This lid closes the front of a robot's forearm over a belt drive, at IP54, and comes off for service; 300 are made a year. Measured from the wrist's axis on the flat joint face, the forearm's outline is a nose of 38.3 mm radius whose flanks widen to 40.3 mm a side at 137.5 mm behind, where a ramp leans back 41° from upright to the forearm's top, 11.5 mm above the face, with which the lid must be level; the forearm's top edges have an 8 mm bevel at 45° there; M3 threads lie 32.8 mm ahead, at 19 mm behind and 33.1 mm to each side, and at 110 mm behind and 34.4 mm to each side. Drive parts stand up to 6 mm above the face within 25 mm of the middle, and 1 mm rubber gaskets seal the face and the ramp.

The lid has to be hollow, level with the forearm and tight along a slanting end. At 300 a year I mill it from 6061 plate, which needs no casting pattern and gives clean gasket faces. It is then tumbled and painted.

The pocket is 8.8 mm deep, which leaves 2.8 mm over the drive parts and a 2.7 mm roof. Its side walls are 11.5 mm thick, because the screws stand in them. The top edge has an 8 mm bevel, and each screw head lies in a 9 mm notch there, on a rim that is 2.65 mm thick over the gasket. Between notch and pocket 2 mm of metal remains.

Underneath, a rebate 0.85 mm deep takes the flat gasket. A lip 1.6 mm wide outside it meets the forearm, so the screws can't over-squeeze the rubber. The rear end leans at 41° too, 0.85 mm from the ramp, and presses on the gasket there. But the screws have 0.2 mm of play in their 3.4 mm holes, and a lid that sits so far forward leaves the gasket 0.85 + 0.2 × cos 41° = 1 mm, which is no squeeze at all. So the lid must be pushed back against the ramp while its screws are tightened.

The part in CadQuery (millimetres):

```python
"""Forearm lid, in the robot's coordinates: the wrist's axis is at x = -585, the joint face at z = 323, and the nose points to -x."""

import math
import cadquery as cq

UPPER_LINK, FORE_LINK = 340, 245
WRIST_X = -UPPER_LINK - FORE_LINK


def both(points):
    """The points, and their mirror images across the middle plane."""
    return [(p[0], side * p[1], *p[2:]) for p in points for side in (1, -1)]


def whole(half):
    """A closed outline from its half on the +y side."""
    return [*half, *[(p[0], -p[1], *p[2:]) for p in half[::-1] if p[1]]]


def outline(corners, z):
    """A wire at height z through corners (x, y), or (x, y, radius) where the corner is rounded."""
    spots = [cq.Vector(c[0], c[1], z) for c in corners]
    turns, edges = [], []
    for k, corner in enumerate(corners):
        here = spots[k]
        if len(corner) < 3 or not corner[2]:
            turns.append((here, None, here))
            continue
        back, on = (spots[k - 1] - here).normalized(), (spots[(k + 1) % len(spots)] - here).normalized()
        half = math.acos(back.dot(on)) / 2
        run = corner[2] / math.tan(half)
        turns.append((here + back * run, here + (back + on).normalized() * (corner[2] / math.sin(half) - corner[2]), here + on * run))
    for (start, middle, end), (following, _, _) in zip(turns, turns[1:] + turns[:1]):
        if middle is not None:
            edges.append(cq.Edge.makeThreePointArc(start, middle, end))
        if (following - end).Length > 1e-6:
            edges.append(cq.Edge.makeLine(end, following))
    return cq.Wire.assembleEdges(edges)


def grown(corners, by):
    """The same outline, larger all round by so much."""
    spots = [cq.Vector(c[0], c[1], 0) for c in corners]
    hand = math.copysign(1, sum(a.cross(b).z for a, b in zip(spots, spots[1:] + spots[:1])))
    result = []
    for k, corner in enumerate(corners):
        come, go = (spots[k] - spots[k - 1]).normalized(), (spots[(k + 1) % len(spots)] - spots[k]).normalized()
        spot = spots[k] + (come + go).cross(cq.Vector(0, 0, hand)) * (by / (1 + come.dot(go)))
        radius = corner[2] + by * math.copysign(1, come.cross(go).z * hand) if len(corner) > 2 and corner[2] else 0
        result.append((spot.x, spot.y, max(radius, 0)))
    return result


def slab(corners, z0, z1):
    return cq.Workplane("XY").add(outline(corners, z0)).toPending().extrude(z1 - z0)


CLEAR = 3.4  # for M3
SQUEEZED = 0.85

FORE_PARTING = 323
FORE_TOP = 334.5
TIP_R = 38.3
NECK_X = -420
NECK_HALF = 40.7
FLARE = math.atan2(NECK_HALF - TIP_R, NECK_X - WRIST_X)


def flank(x):
    return (TIP_R + (x - WRIST_X) * math.sin(FLARE)) / math.cos(FLARE)


def nose(less, end, r=0):
    """The corners of the forearm's front part up to x = end, smaller by so much."""
    front = WRIST_X - TIP_R + less
    return whole([(front, flank(front) - less / math.cos(FLARE), TIP_R - less), (end, flank(end) - less / math.cos(FLARE), r)])


LID_END, LID_RAKE = -447.5, 41  # the lid's rear end leans back so many degrees
LID_SCREWS = [(WRIST_X - TIP_R + 5.5, 0), *both([(x, round(flank(x) - 5.5, 1)) for x in (-566, -475)])]


def over_ramp(z, clear=0):
    """All that lies above z and in front of the ramp."""
    run = math.tan(math.radians(LID_RAKE))
    end = LID_END - clear / math.cos(math.radians(LID_RAKE))
    return (
        cq.Workplane("XZ")
        .polyline([(-640, z), (end + (z - FORE_PARTING) * run, z), (end + 20 * run, FORE_PARTING + 20), (-640, FORE_PARTING + 20)])
        .close()
        .extrude(60, both=True)
    )


LID_RIM, LID_LEDGE, LID_BEVEL, LID_LIP, LID_WALL = FORE_PARTING + 3.5, 3, 8, 1.6, 11.5
LID_TOP_EDGE = whole([nose(LID_LEDGE, -466)[0], (-466, flank(-466) - LID_LEDGE, 14), (-457, flank(-457) + 0.2, 14), (-420, flank(-420) + 0.2)])  # the foot of the bevel
LID_ROOF = FORE_TOP - 2.7

bevelled = cq.Solid.makeLoft([outline(LID_TOP_EDGE, LID_RIM), outline(grown(LID_TOP_EDGE, -LID_BEVEL), FORE_TOP)], True)

lid = (
    slab(nose(0, -430), FORE_PARTING, LID_RIM)
    .union(cq.Workplane(obj=bevelled))
    .intersect(slab(nose(0, -430), FORE_PARTING, FORE_TOP))
    .intersect(over_ramp(FORE_PARTING, SQUEEZED))
    .cut(slab(nose(LID_LIP, -420), FORE_PARTING, FORE_PARTING + SQUEEZED))  # rebate for the gasket
    .cut(slab(nose(LID_WALL, -420), FORE_PARTING, LID_ROOF))
)

# each head lies in a notch of the bevel
notch = cq.Workplane("XY").center(4, 0).rect(16, 9).extrude(FORE_TOP - LID_RIM).edges("|Z").fillet(2.2)
for x, y in LID_SCREWS:
    angle = math.copysign(90, y) if y else 180
    lid = lid.cut(notch.rotate((0, 0, 0), (0, 0, 1), angle).translate((x, y, LID_RIM)))

screw_holes = (
    cq.Workplane("XY", origin=(0, 0, FORE_PARTING - 0.5))
    .pushPoints(LID_SCREWS)
    .circle(CLEAR / 2)
    .extrude(LID_RIM - FORE_PARTING + 1)
)
lid = lid.cut(screw_holes)

result = lid
```
